A gas-loaded cylinder holds up a robot's arm by pulling between two pins. One of these pieces sits at each end, so 800 are needed a year.

- Bearing: outside diameter 80 mm, width 23 mm, on a 40 mm pin. It must sit in the middle of the width. One end takes a spherical roller bearing, the other a cylindrical one of the same size.
- A seal 10 mm wide goes on each side of the bearing, 80 mm outside on one side and 72 mm on the other.
- The gap along the pin is 58 mm wide at the cylinder's end, and 60 mm in the cast fork at the rod's end.
- The rod or cylinder ends 82 mm from the pin's centre, in an M24 x 2 stud 28 mm long. Its shoulder is up to 48 mm across.
- Greatest pull: 350 bar on 2,212 mm², or 77 kN, swinging slightly.
- Outdoor-type dirt and washing down.

Bearing and two seals need 43 mm of width, and the narrower gap allows 58. Plate of 50 mm holds them and leaves 4 mm free on each side there, and 5 mm in the fork.

The bearing's 80 mm seat is bored from one face to a depth of 36.5 mm, and a 72 mm bore goes on through. The step between them locates the bearing exactly in the middle, and the same two bores take the two sizes of seal. A sharp mouth can cut a seal as it is pressed in, so each bore has a 0.8 mm chamfer at the face where its seal enters.

A ring of 56 mm radius leaves 16 mm round the seat. Both sides together have about 1,700 mm², so 77 kN gives some 45 MPa. The neck tapers to 52 mm, enough for the 48 mm shoulder, and is blended into the ring with a 20 mm radius because the pull varies with every stroke.

S355 is tough and takes the M24 x 2 thread, 31 mm deep. The piece is cut from plate and milled.

The part in FreeCAD (millimetres):

```python
"""Eye."""

import math
import FreeCAD as App
import Part
from FreeCAD import Vector

LEAD_IN = 0.8                   # chamfer on bores and spigots
PRESS = 0.02
X = Vector(1, 0, 0)
Z = Vector(0, 0, 1)


def seat(origin, out, d, depth, chamfer=LEAD_IN):
    """A round recess or bore, with a chamfer at its mouth."""
    r = d / 2
    return [Part.makeCylinder(r, depth, origin, -out),
            Part.makeCone(r + chamfer, r, chamfer, origin, -out)]


def tapped_hole(origin, out, d, depth, pitch, point=140):
    """A blind thread and the drilled hole below it."""
    core = round(d - pitch + 0.01, 1) / 2
    drill_depth = depth + math.ceil(2.5 * pitch)
    return [Part.makeCylinder(d / 2, depth, origin, -out),
            Part.makeCylinder(core, drill_depth, origin, -out),
            Part.makeCone(core, 0, core / math.tan(math.radians(point / 2)), origin - out * drill_depth, -out)]


BEARINGS = {"22208": (40, 80, 23)}
EYE_R, EYE_W, EYE_NECK, EYE_STUD = 56, 50, 82, 28
EYE_BEARING = BEARINGS["22208"]
EYE_OUTLINE_R = 20
# The shoulder bore opens on the far face, where its chamfer leads the smaller seal in
EYE_CUTS = (seat(Vector(0, 0, -EYE_W / 2), -Z, 72, EYE_W + 1)
            + seat(Vector(0, 0, EYE_W / 2), Z, EYE_BEARING[1] - 2 * PRESS, (EYE_W + EYE_BEARING[2]) / 2)
            + tapped_hole(Vector(EYE_NECK, 0, 0), X, 24, EYE_STUD + 3, 2))


def eye_blank():
    bottom = -EYE_W / 2
    ring = Part.makeCylinder(EYE_R, EYE_W, Vector(0, 0, bottom))
    points = [(0, -42), (EYE_NECK, -26), (EYE_NECK, 26), (0, 42), (0, -42)]
    neck = Part.Face(Part.makePolygon([Vector(x, y, bottom) for x, y in points])).extrude(Z * EYE_W)
    blank = ring.fuse(neck).removeSplitter()
    # the upright edges where the neck meets the ring
    corners = [e for e in blank.Edges
               if abs(e.CenterOfMass.z) < 1 and 20 < e.CenterOfMass.x < EYE_NECK - 5]
    return blank.makeFillet(EYE_OUTLINE_R, corners)


eye = eye_blank().cut(EYE_CUTS).removeSplitter()

result = eye
Part.show(result)
```
